A robot's battery lies on its chassis between the drive wheels. This piece locates it and keeps it from sliding sideways. Measure from the middle of the pack's underside, x forward.

- The pack is 220 long (x), 232 wide and 132 high, and weighs 11.3 kg.
- It must slide out to the rear once the rear clamp is off.
- The chassis is flat, with M5 threads at x ±126, y ±22.
- Two clamps, 70 wide, hold the pack's ends and top. Their feet stand on this piece over those threads, and share its screws.
- Wheel parts rise through the chassis from y ±124 outward.
- In a knock the pack pushes sideways with its own weight, 111 N.
- Indoors, with damp air; 120 a year.

The pack has to be held sideways but stay free to the rear, so the tray is a channel with two side walls and no ends. It is 1.5 mm DC01 sheet, laser-cut, bent twice and zinc-plated against damp.

Inside, it is 235 mm wide, which leaves the pack 1.5 mm on each side. Outside, it measures 238 mm and stays 5 mm clear of the wheel parts.

The walls are 20 mm high. If the pack pushes with 111 N at the top of one, the bend sees 111 × 18.5 / 71 = 29 MPa over the wall's 190 mm.

From the channel's floor a tongue, 70 mm wide like the clamps, runs out at each end to 270 mm overall. The clamps' feet stand on these tongues, so four screws hold both tray and clamps. The holes are 5.5 mm.

CAD program (CadQuery, mm):

```python
"""Battery tray. The origin is the middle of its underside, 1.5 mm below the pack's."""

import cadquery as cq

BATTERY = (220, 232, 132)
BATTERY_SHEET = 1.5
BATTERY_CLAMP_W = 70
BATTERY_SCREWS = (BATTERY[0] + 32, 44)
CLEAR = {3: 3.4, 4: 4.5, 5: 5.5, 6: 6.6, 8: 9}

half, t = BATTERY[1] / 2 + 2 * BATTERY_SHEET, BATTERY_SHEET
length = BATTERY[0] - 30
low = (True, True, False)

inside = (
    cq.Workplane("XY", origin=(0, 0, t))
    .box(length, 2 * (half - t), 20 - t, centered=low)
    .edges("|X and <Z")
    .fillet(t)
)
plate = (
    cq.Workplane("XY")
    .box(BATTERY_SCREWS[0] + 18, BATTERY_CLAMP_W, t, centered=low)
    .edges("|Z")
    .fillet(4)
    .faces(">Z")
    .workplane(origin=(0, 0, 0))
    .rarray(*BATTERY_SCREWS, 2, 2)
    .hole(CLEAR[5])
)
tray = (
    cq.Workplane("XY")
    .box(length, 2 * half, 20, centered=low)
    .edges("|X and <Z")
    .fillet(2 * t)
    .cut(inside)
    .union(plate)
)

result = tray
```
